- Clear front of a fuse switch cover: shows blown fuses and admits a voltage tester while the switch stays shut.
- Datum: hinge-side edge of the cover's opening, centreline, cover's top surface.
- Opening: 175.6 wide, 126 long. The cover's surface is level from the far edge to 20 from the datum edge, then slopes to 12 below at that edge. Supporting ribs lie 2 below the level part.
- Flanges line both long edges; their undersides are 26 below the top at the datum edge and 19.5 at the far edge.
- Three fuses at 0 and ±57 across. Indicators at 66 along; live grip lugs at 33.75 and 98.25, 22 below the top. Plastic carriers round the lugs rise to 13.5 below.
- Tester tip: 2.5 across. Fingers must stay out.
- Fitted by hand from outside; flame-retardant; 30,000 a year.

Polycarbonate is clear, tough and available in a V0 grade, and it allows snap clips in the same moulding. The shell is 2 mm thick. It lies flush on the level part, then slopes less steeply than the cover, so its front edge stands about 4 mm proud.

A 27 mm square pane over each indicator is sunk 0.3 mm, which keeps its polished face from scratches.

Above every lug an oval well, 11.5 mm wide inside, guides the tester. The underside of its floor lies 13 mm down, just over the carrier, and the floor has a 3 mm hole: the tip passes, a finger does not.

Four clips, 10 mm wide, reach down and hook 1.1 mm under the flanges. They are long enough that snapping in strains them by only about 1.6% at most, at the datum edge, where 13.1 mm of clip hangs free below the skirt (1.5 × 1.7 × 1.1 / 13.1²); polycarbonate bears that. Two mould slides form their barbs. Shallow grooves mark the three fields.

The part in build123d (millimetres):

```python
"""Window. The brief's datum edge lies at y = -61 and the cover's top at z = 114; x = 0 is the centreline, and y runs away from the hinge."""

from build123d import *

DRAFT = 0.5
PLAY = 0.2
SIDE = 92
PITCH = 57
POLES = (-PITCH, 0, PITCH)
PARTINGS = (-PITCH / 2, PITCH / 2)  # midway between the fuses
FUSE_Y = 5
LUG_IN = 31
LUG_T = 2.5
LUG_FACES = (FUSE_Y - LUG_IN - LUG_T, FUSE_Y + LUG_IN)  # their faces toward the hinge
TOP = 114
KNEE_Y = -41
FRAME_X, FRAME_Y = 87.8, (-61, 65)  # the window's opening
FLANGE_ZS = (88, 94.5)  # lower edges of its front and rear flanges
CRADLE_TOP = 100.5
PANE_T, PANE_NOSE, PANE_SKIRT, PANE_GAP = 2, 106, 5, 0.5
OVALS = [(LUG_FACES[0] + LUG_T / 2, 23), (LUG_FACES[1] + LUG_T / 2, 20)]  # middle and length
OVAL_W, OVAL_T, OVAL_RIM, OVAL_Z, PROBE_D = 14.5, 1.5, 0.5, CRADLE_TOP + 0.5, 3
VIEW, VIEW_Y = 27, 7
LINE_W, LINE_DEPTH, SHORT_LINE = 0.8, 0.4, (34, 44)
CLIP_X, CLIP_W, CLIP_T, CLIP_BARB = 37, 10, 1.6, 1
FAR = 200  # beyond the product


def span(middle, width):
    return middle - width / 2, middle + width / 2


def polygon(points):
    face = Face(Wire.make_polygon(points))
    return face if face.normal_at().Z > 0 else Face(Wire.make_polygon(points[::-1]))


def rectangle(us, vs):
    return [(us[0], vs[0]), (us[1], vs[0]), (us[1], vs[1]), (us[0], vs[1])]


def prism(outline, axis, start, end, draft=DRAFT):
    """An outline in the other two axes, extruded from start to end; it narrows by the draft on the way."""
    face = polygon(outline) if isinstance(outline, list) else outline.face()
    plane, way = {"x": (Plane.YZ, 1), "y": (Plane.XZ, -1), "z": (Plane.XY, 1)}[axis]
    rise = (0, 0, abs(end - start))
    solid = Solid.extrude_taper(face, rise, draft) if draft else Solid.extrude(face, rise)
    return plane.offset(way * start).location * (solid if way * (end - start) > 0 else solid.mirror(Plane.XY))


def block(xs, ys, zs, axis="z", draft=DRAFT):
    """A box that narrows along the axis, from the first value of that axis to the second."""
    ranges = {"x": xs, "y": ys, "z": zs}
    ends = ranges.pop(axis)
    return prism(rectangle(*ranges.values()), axis, *ends, draft)


def box(xs, ys, zs):
    return block(xs, ys, zs, draft=0)


def both(*shapes):
    return [*shapes, *(shape.mirror(Plane.YZ) for shape in shapes)]


def window_outside(inset):
    """The window's outer shape, or with an inset the room under it."""
    front, back = FRAME_Y[0] + PLAY, FRAME_Y[1] - PLAY
    low, x = PANE_NOSE - PANE_SKIRT, FRAME_X - PANE_GAP - inset
    line = [(front, low - 1), (back, low - 1), (back, TOP - inset), (KNEE_Y + 0.2 * inset, TOP - inset), (front, PANE_NOSE - 1.1 * inset)]
    return block((-x, x), (front + inset, back - inset), (low, TOP)) & prism(line, "x", -SIDE, SIDE, 0)


def below_window():
    low = PANE_NOSE - PANE_SKIRT
    return prism([(-FAR, 0), (FAR, 0), (FAR, TOP - PANE_SKIRT), (KNEE_Y, TOP - PANE_SKIRT), (FRAME_Y[0] + 3, low), (-FAR, low)], "x", -FAR, FAR, 0)


def oval(x, y, length, inset):
    with BuildSketch() as plan, Locations((x, y)):
        SlotOverall(length - 2 * inset, OVAL_W - 2 * inset, rotation=90)
    return plan.sketch


def probe_wells():
    return [prism(oval(x, y, length, OVAL_T), "z", TOP + OVAL_RIM, OVAL_Z + OVAL_T) for x in POLES for y, length in OVALS]


front, back = FRAME_Y
with BuildPart() as window:
    add(window_outside(0))
    # the lines between the three fields, and down the slope and the front edge
    skin = window_outside(0) - Pos(0, LINE_DEPTH, -LINE_DEPTH) * window_outside(0)
    lines = [(x, (front, back)) for x in PARTINGS] + [(way * PITCH, (front, KNEE_Y)) for way in (-1, 1)] + [(way * SHORT_LINE[0], (SHORT_LINE[1], back)) for way in (-1, 1)]
    add([skin & box(span(x, LINE_W), ys, (0, TOP)) for x, ys in lines], mode=Mode.SUBTRACT)
    add([window_outside(PANE_T), below_window()], mode=Mode.SUBTRACT)
    with BuildSketch(Plane.XY.offset(TOP)), Locations(*((x, VIEW_Y) for x in POLES)):  # polished panes over the indicators
        Rectangle(VIEW, VIEW)
    extrude(amount=-0.3, mode=Mode.SUBTRACT)
    # a well over each grip lug, with a hole for a voltage probe
    for x in POLES:
        for y, length in OVALS:
            add([prism(oval(x, y, length, 0), "z", TOP, TOP + OVAL_RIM, 0), prism(oval(x, y, length, 0), "z", TOP - PANE_T, OVAL_Z)])
    add(probe_wells(), mode=Mode.SUBTRACT)
    with Locations(*((x, y, OVAL_Z + OVAL_T) for x in POLES for y, _ in OVALS)):
        Hole(PROBE_D / 2, OVAL_T)
    # four clips that snap under the cover's flanges
    for edge, way, catch, root in zip(FRAME_Y, (-1, 1), FLANGE_ZS, (PANE_NOSE, TOP)):
        face, tip, catch = edge - way * 0.4, edge + way * (CLIP_BARB + 0.1), catch - 0.1
        add(both(block(span(CLIP_X, CLIP_W), (face - way * (CLIP_T + 0.1), face), (root - PANE_T + 0.5, catch - 3))))
        add(both(prism([(face - way * 0.5, catch), (tip, catch), (tip, catch - 0.6), (face - way * 0.5, catch - 3)], "x", *span(CLIP_X, CLIP_W - 1), 0)))

result = window.part
```
